For our shop displays we need a receiver that holds a folded cargo carrier just as a car's hitch does. Only a few are made each year.

Measure from the axis of the hitch pin. The carrier's shank is 50.9 mm square over its coating. It enters from the rear and ends 55 mm ahead of the axis. The mouth lies 60 mm behind the axis, as on a car, and the opening must be 51.5 to 52.5 mm. The 16 mm pin crosses level at mid-height. Its nut clamps on the outside, and its length suits a tube 63.5 mm wide.

A post 50.8 mm square is welded underneath, centred 17.5 mm ahead of the axis. Carrier and visitors together can put 250 N m on the receiver. It stands indoors.

The opening and the outside width together point to one stock section: 63.5 mm square tube with a 5.6 mm wall, which is 52.3 mm inside. That leaves the coated shank a little over 1 mm. Ordinary welded tube won't do: the seam inside can stand higher than the 0.7 mm that the shank has on each side, and a wall 10% thin would open the mouth to 53.4 mm. Order it as hitch receiver tube, with the inside seam removed and the opening held to 51.5 to 52.5 mm. The wall is more than the load needs: 250 N m on about 21 cm³ is 12 MPa. I take S355.

The tube is 155 mm long, 60 mm behind the pin and 95 mm ahead. It covers the shank's tip by 40 mm, and the post stands at mid-length with room for its weld all round.

One 17 mm hole goes through both side walls, so the 16 mm pin still passes after powder coating. For a few pieces a year, a saw and a drill do everything, and there is no tool to pay for.

The part in CadQuery (millimetres):

```python
"""Receiver."""

import cadquery as cq

PIN_HOLE = 17
RECEIVER, RECEIVER_WALL, RECEIVER_CORNER, RECEIVER_L, RECEIVER_PIN = 63.5, 5.6, 8, 155, 60


def square_bar(size, corner, start, end):
    return (
        cq.Workplane("XY", origin=(0, 0, start))
        .rect(size, size)
        .extrude(end - start)
        .edges("|Z")
        .fillet(corner)
    )


def square_tube(size, wall, corner, start, end, holes=()):
    """A length of tube along z, with (z, diameter) holes through both walls along y."""
    tube = square_bar(size, corner, start, end).cut(
        square_bar(size - 2 * wall, corner - wall, start, end)
    )
    for z, d in holes:
        tube = tube.cut(
            cq.Workplane("XZ", origin=(0, 0, z)).circle(d / 2).extrude(size, both=True)
        )
    return tube


result = square_tube(
    RECEIVER,
    RECEIVER_WALL,
    RECEIVER_CORNER,
    -RECEIVER_PIN,
    RECEIVER_L - RECEIVER_PIN,
    [(0, PIN_HOLE)],
)
```
